When a truck backs under a pallet, a hinged feeler at each fork heel tells it that the pallet has arrived. Design the feeler; 600 a year. The datum is its pivot, with the feeler at rest.

The pivot is a 6 mm pin between faces 61 apart. The pallet comes from behind, pushes the lower end and swings the feeler 22° until it lies flush with the heel, 14 behind the pivot. The window there is 63 wide and, with the feeler flush, reaches from 68 below to 28 above the pivot.

A fixed wall 18 ahead of the pivot serves as rest stop. Its lower edge, 28.5 below the pivot, stops the feeler when flush. A spring between wall and feeler, 18 below the pivot, pushes with 19 to 33 N. It sits on two M5 studs, one welded to the wall and one to the finished feeler; they are not part of this design. An inductive switch looks at the feeler's side from 1 mm away, at 9 ahead and 15 above. It must lose its target shortly before the feeler is flush.

Feeler, hinge, both stops and switch target can all be one folded sheet. It is 2 mm S235, laser-cut and folded to a U, 60 wide and 88 high. The steel also serves the inductive switch.

The face lies 14 behind the pivot, so it ends flush with the heel. It reaches 64 below the pivot and 24 above, which leaves 4 at each end of the window. The long lower end gives the pallet leverage: 33 N of spring, by then acting 20 from the pivot, needs only 33 × 20/64 = 10 N at the tip.

The two side ears carry 6.2 holes for the pin. Below the pivot they end 6 ahead of it, and that edge meets the wall's lower edge after 22°. At the top they run on to 18 ahead and rest against the wall. These horns are also the switch's target. Their lower edge slopes from 10 to 20 above the pivot, so the horn covers most of the switch's face at rest and leaves it before the end of the swing.

CAD program (CadQuery, mm):

```python
"""Paddle. The pallet pushes it flush. The origin is its pivot; the ears' tops are its stop and the switch's flag."""

import cadquery as cq

PADDLE_AT = (14, 178)
PADDLE_W = 60
PADDLE_T = 2
PADDLE_UP = 24
PADDLE_DOWN = 64
PADDLE_EAR = 6
BRACKET_BACK = 18
PADDLE_FLAG = (10, 20)  # the flag's lower edge over the pivot, at its root and tip: it leaves the switch with the pallet 10 from the heel


def block(inset):
    """The folded sheet's outline as a solid block, so far in from its outer face."""
    return (
        cq.Workplane("XY", origin=(inset - PADDLE_AT[0], 0, -PADDLE_DOWN))
        .box(
            BRACKET_BACK + PADDLE_AT[0] - inset,
            PADDLE_W - 2 * inset,
            PADDLE_UP + PADDLE_DOWN,
            centered=(False, True, False),
        )
        .edges("|Z and <X")
        .fillet(2 * PADDLE_T - inset)
    )


below_flags = (
    cq.Workplane("XZ")
    .polyline([
        (PADDLE_EAR, -PADDLE_DOWN),
        (BRACKET_BACK, -PADDLE_DOWN),
        (BRACKET_BACK, PADDLE_FLAG[1]),
        (PADDLE_EAR, PADDLE_FLAG[0]),
    ])
    .close()
    .extrude(PADDLE_W, both=True)
)
pivot = cq.Workplane("XZ").circle(6.2 / 2).extrude(PADDLE_W, both=True)

result = block(0).cut(block(PADDLE_T)).cut(below_flags).cut(pivot)
```
